An arm turns on a crossed roller bearing pushed into its case from below. I need the part that keeps the bearing there. Measure down from the case's underside, and outward from the yaw axis.

The bearing's outer ring is 65 mm across and ends flush with the underside; its face starts at 26 mm radius. Everything inside that radius turns, and so does an encoder ring of 54 mm diameter, 0.7 to 2.7 mm down. The case has twelve M3 threads, 6 mm deep, on a 75 mm circle, every 30° from 0°. At -45° a read head 13 mm wide reaches in 3.1 mm below the underside; its foot starts 42.5 mm from the axis.

The arm tilts the bearing with up to 115 N m. The bearing must have no play in its seat. Twenty a year.

A flat ring would clamp whichever stands higher, case or bearing, and might leave the bearing loose. So the inner land, out to 64.6 mm diameter, stands 0.1 mm higher than the rest: the screws pull it onto the bearing's ring first.

The 56 mm bore stays on the outer ring's face and clears the encoder ring by 1 mm. The outside is 84 mm, 0.5 mm short of the read head's foot, and the ring is 3 mm thick, 0.1 mm short of the head itself. The head passes between two screws.

At 115 N m the bearing pushes on the land's edge with up to 4 × 115 / (12 × 0.0646) = 0.6 kN per screw. The ring pries on its rim, 9.7 mm from that edge and 4.5 mm from the screws, so the most loaded screw takes 0.6 × 9.7 / 4.5 = 1.3 kN. An M3 of class 8.8 bears 2.9 kN. 6061-T6 is enough. The ring is turned from tube, with land and relief cut in one chucking so that they stay parallel, then drilled.

CAD program (CadQuery, mm):

```python
"""Yaw retainer. z points up, and the case's underside lies at z = -33."""

import cadquery as cq

LEAD = 0.5  # lead-in chamfer
NIP = 0.1  # the land stands this far above the rest of the face
CLEAR = {2.5: 2.9, 3: 3.4, 4: 4.5, 5: 5.5, 6: 6.6, 8: 9}
RETAINER_T = 3
CASE_H = 33
YAW_RETAINER_PCD = 75

retainer = (
    cq.Workplane("XZ")
    .polyline(
        [
            (28, -CASE_H - LEAD),
            (28 + LEAD, -CASE_H),
            (32.3, -CASE_H),
            (32.5, -CASE_H - NIP),
            (42, -CASE_H - NIP),
            (42, -CASE_H - RETAINER_T + 1),
            (42 - 1, -CASE_H - RETAINER_T),
            (28 + LEAD, -CASE_H - RETAINER_T),
            (28, -CASE_H - RETAINER_T + LEAD),
        ]
    )
    .close()
    .revolve(360, (0, 0, 0), (0, 1, 0))
)

holes = (
    cq.Workplane("XY", origin=(0, 0, -CASE_H))
    .polarArray(YAW_RETAINER_PCD / 2, 0, 360, 12)
    .circle(CLEAR[3] / 2)
    .extrude(-RETAINER_T)
)

result = retainer.cut(holes)
```
